This beam carries the tool head of a CNC cutting table across the work. It stands on two uprights, 2,062 mm apart between centres, each with a 102 x 140 mm top, eight M8 threads in all and two 6 mm dowels a side. The gauge of the rails below may be a little out.

On its front, two size 20 rails 2,440 mm long lie 18 and 150 mm above the underside, with a 24 mm rack starting at 44 mm. The head weighs up to 49 kg and should bend the beam by no more than 0.1 mm. Six cables and an air hose come up through the left upright; some leave at the back near mid-length and the others go on to the right upright. The back also carries two stop blocks for the head's dampers, two limit switches, two chain trays and two earth lugs. A cover 60 mm high shuts the front between the rack and the upper rail, and a plate shuts each end. The whole gantry accelerates hard, so mass counts. Forty are built a year.

Low mass, stiffness and a cable duct point to a closed aluminium tube. Stock box of 146 x 171 mm with 9.5 mm walls needs no die at 40 a year and weighs about 38 kg. In mid-span, 480 N x 2,062³ / (48 x 69,000 x 2.39e7) is 0.05 mm.

Stock tube isn't flat enough for rails, so their seats are milled 1 mm deep over the full length. The strips left between them give each rail a shoulder to be pushed against. The feet are faced by 0.5 mm.

Two round dowel holes fix the left end. On the right they are slots with 2 mm of extra length, to take up 1 mm of error in gauge either way. Round 9 mm holes for the M8 screws would allow only 0.5 mm, so the four at the right end are slots too, 9 mm wide and 10 mm long, lengthwise along the beam. The M8 screws go down through 14 mm holes in the top wall. Three hand holes in the front let the cables be led round their corners, and a 56 x 24 mm window lets them out behind.

The part in FreeCAD (millimetres):

```python
"""Beam. Its origin lies in the middle of the box; x runs along it, and the rails are on the -y side.

Heights such as Y_RAIL_ZS are measured from the floor, where the underside lies at BEAM_LOW.
"""

import FreeCAD as App
import Part
from FreeCAD import Vector

X, Y, Z = Vector(1, 0, 0), Vector(0, 1, 0), Vector(0, 0, 1)


def pm(half, about=0):
    return (about - half, about + half)


def span(size, about=0):
    return pm(size / 2, about)


def row(count, pitch, about=0):
    return tuple(about + (k - (count - 1) / 2) * pitch for k in range(count))


def grid(*values):
    """Every point that the given x, y and z values make."""
    xs, ys, zs = (v if isinstance(v, tuple) else (v,) for v in values)
    return [Vector(x, y, z) for x in xs for y in ys for z in zs]


PITCH = {3: 0.5, 4: 0.7, 5: 0.8, 6: 1, 8: 1.25, 20: 2.5}
CLEARANCE = {3: 3.4, 4: 4.5, 5: 5.5, 6: 6.6, 8: 9}
SHEET = 1.9
SKIM = 0.5  # what facing takes off the feet
GUIDE_20_W, GUIDE_20_SCREW = 20, 5
RAIL_PITCH = 60
RACK_HOLE = 8
RACK_PITCH = 125
Y_DAMPER_LENGTH, Y_DAMPER_STROKE = 80, 20
DAMPER_BUTTON = 8
STOP_SCREWS = (pm(10), pm(17))
SWITCH, SWITCH_SCREWS, OVERRUN, SWITCH_GAP = Vector(28, 16, 10), pm(9), 50, 2  # a quick stop from full speed takes 30 of the overrun
UPRIGHT_W, UPRIGHT_X = 101.6, 1031
UPRIGHT_BOLTS, UPRIGHT_DOWEL_YS, UPRIGHT_WINDOW, DOWEL_SLOT, BOLT_SLOT = (pm(30), pm(45)), pm(48), Vector(40, 66, 0), 2, 1
BEAM, BEAM_LOW = Vector(2460, 146.05, 171.45), 972
BEAM_WALL, BEAM_R, RAIL_SEAT = 9.525, 3, 72
BEAM_Z = BEAM_LOW + BEAM.z / 2
BEAM_END_SCREWS = grid(0, (BEAM_WALL - BEAM.y) / 2, (-10, 35)) + grid(0, (BEAM.y - BEAM_WALL) / 2, pm(76))
BEAM_WINDOW, BEAM_WINDOW_X, BEAM_WINDOW_Z, ACCESS_D = Vector(56, 0, 24), -30, 999, 14
BEAM_COVER, BEAM_COVER_Z, BEAM_SCREW_XS = Vector(BEAM.x - 4, SHEET, 60), 1072, row(8, 270)
HAND_HOLE, HAND_HOLE_XS, HAND_HOLE_R = Vector(100, 0, 46), row(3, UPRIGHT_X), 15
BEAM_EARTH_XS = (-53, 15)
BEAM_EARTH_Z = 1060
Y_TRAVEL = 1970 + 2 * OVERRUN
Y_RAIL_L = 2440
Y_RAIL_ZS = (990, 1122)
Y_RACK_Z = 1016
CARRIAGE = Vector(340, 15, 182)
CARRIAGE_Z = 965
BRIDGE_Z = CARRIAGE_Z + CARRIAGE.z
DOG = Vector(80, 15.875, 44.45)
Y_STOP_Z = 1112
Y_STOP_X = Y_TRAVEL / 2 + DOG.x / 2
STOP_BLOCK_X = Y_STOP_X + DAMPER_BUTTON + Y_DAMPER_STROKE + Y_DAMPER_LENGTH / 3
Y_SWITCH_X, Y_SWITCH_Z = Y_STOP_X - OVERRUN, BRIDGE_Z - DOG.z - SWITCH_GAP - SWITCH.y / 2
CHAIN_TRAY = Vector(1160, 80, 36)
CHAIN_TRAY_XS = span(BEAM.x - 4 - CHAIN_TRAY.x)
CHAIN_TRAY_SCREW_XS, CHAIN_TRAY_SCREW_Z = row(4, 360), 1033


def prism(x, y, z, r=0, along=Z):
    """A rectangular block between limits, its corners rounded about along."""
    block = Part.makeBox(abs(x[1] - x[0]), abs(y[1] - y[0]), abs(z[1] - z[0]), Vector(min(x), min(y), min(z)))
    if r:
        block = block.makeFillet(r, [e for e in block.Edges if abs(e.Curve.Direction.dot(along)) > 0.99])
    return block


def slot(centre, travel, width, depth):
    """A slot along x, travel long between the centres of its ends, that goes up from centre."""
    start, end = centre - X * (travel / 2), centre + X * (travel / 2)
    side, tip = Y * (width / 2), X * (width / 2)
    outline = [
        Part.LineSegment(start - side, end - side),
        Part.Arc(end - side, end + tip, end + side),
        Part.LineSegment(end + side, start + side),
        Part.Arc(start + side, start - tip, start - side),
    ]
    return Part.Face(Part.Wire([c.toShape() for c in outline])).extrude(Z * depth)


def drill(part, points, way, d, depth):
    return part.cut([Part.makeCylinder(d / 2, depth, p, way) for p in points])


def tap(part, points, way, size, depth):
    """A blind thread, drilled three pitches deeper."""
    part = drill(part, points, way, size, depth)
    return drill(part, points, way, round(size - PITCH[size], 1), depth + 3 * PITCH[size])


def rail_holes(length, about=0):
    return row(int((length - 30) // RAIL_PITCH) + 1, RAIL_PITCH, about)


def rack_holes(length):
    return row(int((length - 40) // RACK_PITCH) + 1, RACK_PITCH)


def spread(centres, offsets):
    return tuple(c + o for c in centres for o in offsets)


def less(values, datum):
    return tuple(v - datum for v in values)


RAIL_SHOULDERS = (Y_RAIL_ZS[0] + GUIDE_20_W / 2 - BEAM_Z, Y_RAIL_ZS[1] - GUIDE_20_W / 2 - BEAM_Z)
COVER_SEAT = span(BEAM_COVER.z + 1, BEAM_COVER_Z - BEAM_Z)

(front, rear), (low, high) = span(BEAM.y), span(BEAM.z)
bolts, floor = (spread(pm(UPRIGHT_X), UPRIGHT_BOLTS[0]), UPRIGHT_BOLTS[1]), (low, low + BEAM_WALL)

beam = prism(span(BEAM.x), (front, rear), (low, high), BEAM_R, X)
beam = beam.cut(prism(span(BEAM.x), span(BEAM.y - 2 * BEAM_WALL), span(BEAM.z - 2 * BEAM_WALL)))
for limits in (*zip((low, high), RAIL_SHOULDERS), COVER_SEAT):
    beam = beam.cut(prism(span(BEAM.x), (front, -RAIL_SEAT), limits))
beam = drill(beam, grid(rail_holes(Y_RAIL_L), front, less(Y_RAIL_ZS, BEAM_Z)), Y, GUIDE_20_SCREW, BEAM_WALL)
beam = drill(beam, grid(rack_holes(Y_RAIL_L), front, Y_RACK_Z + RACK_HOLE - BEAM_Z), Y, 6, BEAM_WALL)
for x in HAND_HOLE_XS:
    beam = beam.cut(prism(span(HAND_HOLE.x, x), (front, front + BEAM_WALL), span(HAND_HOLE.z, BEAM_COVER_Z - BEAM_Z), HAND_HOLE_R, Y))
beam = drill(beam, grid(BEAM_SCREW_XS, front, 0), Y, 3, BEAM_WALL)
beam = drill(beam, grid(less(UPRIGHT_BOLTS[0], UPRIGHT_X), UPRIGHT_BOLTS[1], low), Z, CLEARANCE[8], BEAM_WALL)
for p in grid(less(UPRIGHT_BOLTS[0], -UPRIGHT_X), UPRIGHT_BOLTS[1], low):
    beam = beam.cut(slot(p, BOLT_SLOT, CLEARANCE[8], BEAM_WALL))  # lets the right end's screws follow its dowels
beam = drill(beam, grid(*bolts, high), Z * -1, ACCESS_D, BEAM_WALL)
beam = drill(beam, grid(-UPRIGHT_X, UPRIGHT_DOWEL_YS, low), Z, 6.1, BEAM_WALL)
for p in grid(UPRIGHT_X, UPRIGHT_DOWEL_YS, low):
    beam = beam.cut(slot(p, DOWEL_SLOT, 6.1, BEAM_WALL))  # takes up the error of the rails' gauge
for x in pm(UPRIGHT_X):
    beam = beam.cut(prism(span(UPRIGHT_W + 2 * DOWEL_SLOT, x), pm(BEAM.y), (low, low + SKIM)))
    beam = beam.cut(prism(span(UPRIGHT_WINDOW.x, x), span(UPRIGHT_WINDOW.y), floor, 8, Z))
beam = beam.cut(prism(span(BEAM_WINDOW.x, BEAM_WINDOW_X), (rear - BEAM_WALL, rear), span(BEAM_WINDOW.z, BEAM_WINDOW_Z - BEAM_Z), 8, Y))
beam = drill(beam, grid(spread(CHAIN_TRAY_XS, CHAIN_TRAY_SCREW_XS), rear, CHAIN_TRAY_SCREW_Z - BEAM_Z), Y * -1, 5, BEAM_WALL)
beam = drill(beam, grid(spread(pm(STOP_BLOCK_X), STOP_SCREWS[0]), rear, less(STOP_SCREWS[1], BEAM_Z - Y_STOP_Z)), Y * -1, 6, BEAM_WALL)
beam = drill(beam, grid(spread(pm(Y_SWITCH_X), SWITCH_SCREWS), rear, Y_SWITCH_Z - BEAM_Z), Y * -1, 3, BEAM_WALL)
beam = drill(beam, grid(BEAM_EARTH_XS, rear, BEAM_EARTH_Z - BEAM_Z), Y * -1, 6, BEAM_WALL)
for end in pm(1):
    beam = tap(beam, [p + X * (end * BEAM.x / 2) for p in BEAM_END_SCREWS], X * -end, 4, 10)

result = beam.removeSplitter()
Part.show(result)
```
